On the front of a lunar rover, one part has to hold a soil microscope and also carry the front half of the mast's base. x runs forward from the body's front wall, z up from the part's lower edge, y from the centreline.

The wall takes four M3 screws at y ±25.5, z 8 and 22, and passes a 12 mm lead hole at z 9.5. From z 30 to 33 you stand in a notch of the deck, 61 mm wide. The mast base lies on top at z 44, is 64 mm wide, reaches to x 50, and is held by M3 at x 15, y ±25.5. On the centreline it is hollow underneath from x 2 to 40. A push on the mast can pull one of these with 250 N. A 4 mm sensor with a nut 7 mm across hangs from the base at x 36, y -15, 5 mm into your space, with its lead below it.

The microscope is 14 mm in diameter and 21 long, and looks forward and down, 25° to 40° below level. Two a year.

The top has to reach out to x 50 and the bottom needn't, so a wedge follows: 22 mm deep below, 50 above, 44 high and 60 wide. Its slanted front then faces 32.5° below level, and a 14 mm bore square to that face aims the microscope with no bracket. The microscope is glued in, since the bore slopes down and out and has no stop.

I mill it from 6061. A main hollow from above, 42 mm deep, leaves a 2 mm floor and a 2 mm rear wall, and gives the leads a way to the wall's hole. The bore breaks into it, so the microscope's lead comes out inside.

Two stepped pockets lighten the sides behind the slant. The shallower step, 11 mm deep, reaches x 41 and makes room for the sensor. Between the pockets an 18 mm web stays round the microscope. The rear end of the bore also cuts through the web's top, from x 22 to 25.5, but the mast base is hollow there.

Solid blocks at both rear corners take all six threads. Rear threads are 9 mm deep and top ones 8, ample in aluminium for 250 N, and they don't meet.

The model, in build123d:

```python
"""Microscope housing. Carries the front of the mast base; its origin is the middle of its lower edge on the front wall."""

import math
from build123d import *

PITCH = {2: 0.4, 2.5: 0.45, 3: 0.5, 4: 0.7}
WALL_X = 153
HINGE_X = 124
BASE_FRONT = 79
BASE_FRONT_SCREWS = [(44, y) for y in (-25.5, 25.5)]
SCOPE_Y, SCOPE_FOOT, SCOPE_TOP, SCOPE_CHIN, SCOPE_Z, SCOPE_D = 30, 302, 346, 22, 329, 14
SCOPE_SCREWS, SCOPE_LEAD_Z, SCOPE_LEAD_D = [(y, z) for y in (-25.5, 25.5) for z in (310, 324)], 311.5, 12
SCOPE_HOLLOW, SCOPE_POCKETS, SCOPE_WALL = 42, ((41, 11), (34, 22)), 2  # each pocket's end and depth
SCOPE_NOSE = HINGE_X + BASE_FRONT - WALL_X
SCOPE_DIP = math.degrees(math.atan2(SCOPE_NOSE - SCOPE_CHIN, SCOPE_TOP - SCOPE_FOOT))


def top(z):
    return Plane.XY.offset(z)


def front(x):
    """Looks toward +x; its coordinates are y and z."""
    return Plane.YZ.offset(x)


def back_of(plane, depth):
    """The far face of a wall of that depth, looking the other way; its x is mirrored."""
    return Plane(plane.origin - plane.z_dir * depth, -plane.x_dir, -plane.z_dir)


def outline(points, r=0, plane=Plane.XY):
    """A polygon with corners of radius r; a third number gives a corner its own radius."""
    with BuildSketch(plane) as sketch:
        Polygon(*[p[:2] for p in points], align=None)
        for p in points:
            if radius := p[2] if len(p) > 2 else r:
                fillet(sketch.vertices().sort_by_distance((*p[:2], 0))[0], radius)
    return sketch.sketch


def window(x0, x1, y0, y1, r=0, plane=Plane.XY):
    return outline([(x0, y0), (x1, y0), (x1, y1), (x0, y1)], r, plane)


def drill(plane, points, d, depth, lead=0):
    """Holes from a face inward, with a lead-in chamfer if asked."""
    with Locations(*[plane.location * Pos(*p) for p in points]):
        Cylinder(d / 2, depth, align=(Align.CENTER, Align.CENTER, Align.MAX), mode=Mode.SUBTRACT)
        if lead:
            Cone(d / 2, d / 2 + lead, lead, align=(Align.CENTER, Align.CENTER, Align.MAX), mode=Mode.SUBTRACT)


def tap(plane, points, size, depth):
    """Blind threads, over a tapping hole that runs three pitches further."""
    drill(plane, points, size, depth)
    drill(plane, points, size - PITCH[size], depth + 3 * PITCH[size])


def pocket(sketches, depth):
    for sketch in sketches:
        extrude(sketch, -depth, mode=Mode.SUBTRACT)


SCOPE_PLANE = Plane((SCOPE_CHIN + (SCOPE_Z - SCOPE_FOOT) * math.tan(math.radians(SCOPE_DIP)), 0, SCOPE_Z - SCOPE_FOOT), (0, 1, 0),
                    Vector(1, 0, 0).rotate(Axis.Y, SCOPE_DIP))

high = SCOPE_TOP - SCOPE_FOOT
with BuildPart() as housing:
    extrude(outline([(0, 0), (SCOPE_CHIN, 0), (SCOPE_NOSE, high), (0, high)], plane=Plane.XZ), SCOPE_Y, both=True)
    pocket([window(SCOPE_WALL, SCOPE_CHIN, -21, 21, 5.5, top(high))], SCOPE_HOLLOW)
    for end, depth in SCOPE_POCKETS:
        half = [(SCOPE_WALL, 9), (end, 9), (end, SCOPE_Y - SCOPE_WALL), (20, SCOPE_Y - SCOPE_WALL), (20, 21), (SCOPE_WALL, 21)]
        pocket([outline([(x, way * y) for x, y in half][::way], 3.2, top(high)) for way in (-1, 1)], depth)
    drill(SCOPE_PLANE, [(0, 0)], SCOPE_D, 25, 0.5)
    rear = back_of(front(0), 0)
    tap(rear, [(y, z - SCOPE_FOOT) for y, z in SCOPE_SCREWS], 3, 9)
    drill(rear, [(0, SCOPE_LEAD_Z - SCOPE_FOOT)], SCOPE_LEAD_D, SCOPE_WALL)
    tap(top(high), [(HINGE_X + x - WALL_X, y) for x, y in BASE_FRONT_SCREWS], 3, 8)

result = housing.part
```
